A communications chip sits on a board under a metal housing that is cooled from outside. We need something to carry its heat across the gap.

The chip's top is 4.0 square and flat. Centred above it is a pocket in the housing, 4.2 square with 0.5 corner radii and a rim 0.4 deep. From the chip's top to the pocket's floor is 1.2, give or take the tolerances of a casting and a soldered board.

The hottest chip gives off 0.55 W, and the housing can reach 70 °C. Keep the rise across the gap under 10 degrees, and don't load the solder joints hard. The piece is laid into the upturned pocket by hand and must stay there until the board goes on. Three are used in each module, so 150,000 a year.

The gap varies and the solder joints want little force, so a soft pad suits better than a metal block. It is ceramic-filled silicone of 6 W/mK, blanked from sheet on a steel-rule die.

The free thickness is 1.5. In the 1.2 gap it is squeezed 20%, which leaves it pressed if the gap comes out a little wider.

The outline is 4.0 square, to use the whole chip, and the pocket's rim keeps it centred with 0.1 on each side. Corners of 0.5 match the pocket and suit a bent steel rule. Fitted, its resistance is 0.0012 / (6 × 0.0000158) = 12.7 K/W, so 0.55 W raises the chip about 7 degrees above the housing.

The model, in FreeCAD:

```python
"""Chip thermal pad."""

import FreeCAD as App
import Part
from FreeCAD import Vector

CHIP = 4
CHIP_PAD_T = 1.5
PAD_R = 0.5

width = CHIP
length = CHIP
thickness = CHIP_PAD_T
r = PAD_R

pad = Part.makeBox(width, length, thickness, Vector(-width / 2, -length / 2, 0))
vertical_edges = [
    e for e in pad.Edges
    if abs(e.Vertexes[0].Z - e.Vertexes[-1].Z) > thickness / 2
]
result = pad.makeFillet(r, vertical_edges)

Part.show(result)
```
